On each side of a robot's forearm a toothed belt runs in the open. Design one cover that fits both sides, keeps fingers, dust and splashes out, and stands a knock against a machine.

Datum: the cover's seating plane, on a flat gasket, at the middle of the oval face under it; x runs along. The face ends in half circles of 52 mm radius about x = ±135. Tapped M4 holes lie at (±179.5, 0), (0, ±44.5) and (±95, ±44.5). Belt and pulleys keep within 25 mm of the centre line; on that line they reach 17.7 mm high. Round one end's centre, screw heads reach out to 39 mm and 2.2 mm high.

Its weight hangs at the end of a long arm. The yearly need is 600.

Light weight, a closed shape and resistance to knocks lead to cast A356. With 600 a year I sand-cast it over a core and machine only the rim and the screw holes.

It is 374 by 104 mm, like the face under it, and 25 mm high. The top is slightly crowned and 4 mm thick, and the flanks curve down to a low lip, so there is no sharp edge to catch. Inside it is 21 mm high on the centre line. That leaves 3.3 mm over the pulleys, enough for a surface left as cast. The wall stands 42 mm from the line, 3 mm outside the screw heads.

The M4 screws sit in 8 mm wells sunk to 3.5 mm above the rim, so short screws do, and their heads stay 4 mm inside the cover's outline. Thickened bosses close the wells toward the inside. The shape is symmetrical, so one pattern serves both sides.

CAD program (CadQuery, mm):

```python
"""Wrist cover."""

import math
import cadquery as cq

STOCK = 3
CLEARANCE = {3: 3.4, 4: 4.5, 5: 5.5, 6: 6.6, 8: 9, 10: 11, 12: 13.5}
HEAD = {3: 5.5, 4: 7, 5: 8.5, 6: 10, 8: 13, 10: 16, 12: 18}

FORK_R = 52
FORK_LENGTH = 270
COVER_HIGH, COVER_LIP, COVER_SCREW_R, COVER_STEP, COVER_ROOM_R = 25, 4, 44.5, 95, 42  # its inside is left as cast, and stays about 3 from what it covers
COVER_BOSS_R = 37.5
COVER_SCREWS = [(-COVER_SCREW_R - FORK_LENGTH / 2, 0), (COVER_SCREW_R + FORK_LENGTH / 2, 0)] + [(k * COVER_STEP, s * COVER_SCREW_R) for s in (1, -1) for k in (-1, 0, 1)]


def wall():
    """The section of the cover, at the left end of its straight sides."""
    r, h = FORK_R, COVER_HIGH
    return (
        cq.Workplane("YZ", origin=(-FORK_LENGTH / 2, 0, 0))
        .moveTo(COVER_ROOM_R - 0.2, COVER_LIP)
        .lineTo(COVER_ROOM_R, -STOCK + 1)
        .lineTo(r, -STOCK + 1)
        .lineTo(r - 0.2, COVER_LIP - 1)
        .lineTo(r - 1, COVER_LIP)
        .lineTo(r - 5.5, COVER_LIP)
        .radiusArc((r - 25, h - 1), -21)
        .radiusArc((0, h), -420)
        .lineTo(0, h - 4)
        .radiusArc((r - 27, h - 4.8), 420)
        .radiusArc((COVER_ROOM_R - 0.2, COVER_LIP), 17)
        .close()
    )


def cover_form():
    """The crowned oval over a wrist belt: one section, run along both sides and turned round both ends."""
    half = wall().extrude(FORK_LENGTH).union(wall().revolve(180, (0, 0, 0), (0, 1, 0)))
    form = half.union(half.rotate((0, 0, 0), (0, 0, 1), 180))

    post = (
        cq.Workplane("XZ")
        .polyline([(0, -STOCK + 1), (6.2, -STOCK + 1), (6, COVER_LIP - 0.5), (0, COVER_LIP - 0.5)])
        .close()
        .revolve(360, (0, 0, 0), (0, 1, 0))
    )
    for x, y in COVER_SCREWS:
        form = form.union(post.translate((x, y, 0)))

    inner = COVER_BOSS_R - COVER_SCREW_R
    boss = (
        cq.Workplane("XZ")
        .polyline([(inner, 1), (0.5, 1), (0, 8), (-3, 15.5), (inner, 15.5)])
        .close()
        .extrude(6.5, both=True)
    )
    for x, y in COVER_SCREWS:
        outward = math.copysign(90, y) if y else 90 - math.copysign(90, x)
        form = form.union(boss.rotate((0, 0, 0), (0, 0, 1), outward).translate((x, y, 0)))
    return form


def make_wrist_cover():
    # rim
    cover = cover_form().cut(cq.Workplane("XY", origin=(0, 0, -8)).box(480, 200, 8, centered=(True, True, False)))
    # screws
    return (
        cover.copyWorkplane(cq.Workplane("XY", origin=(0, 0, COVER_HIGH)))
        .pushPoints(COVER_SCREWS)
        .cboreHole(CLEARANCE[4], HEAD[4] + 1, COVER_HIGH - COVER_LIP + 0.5)
    )


result = make_wrist_cover()
```
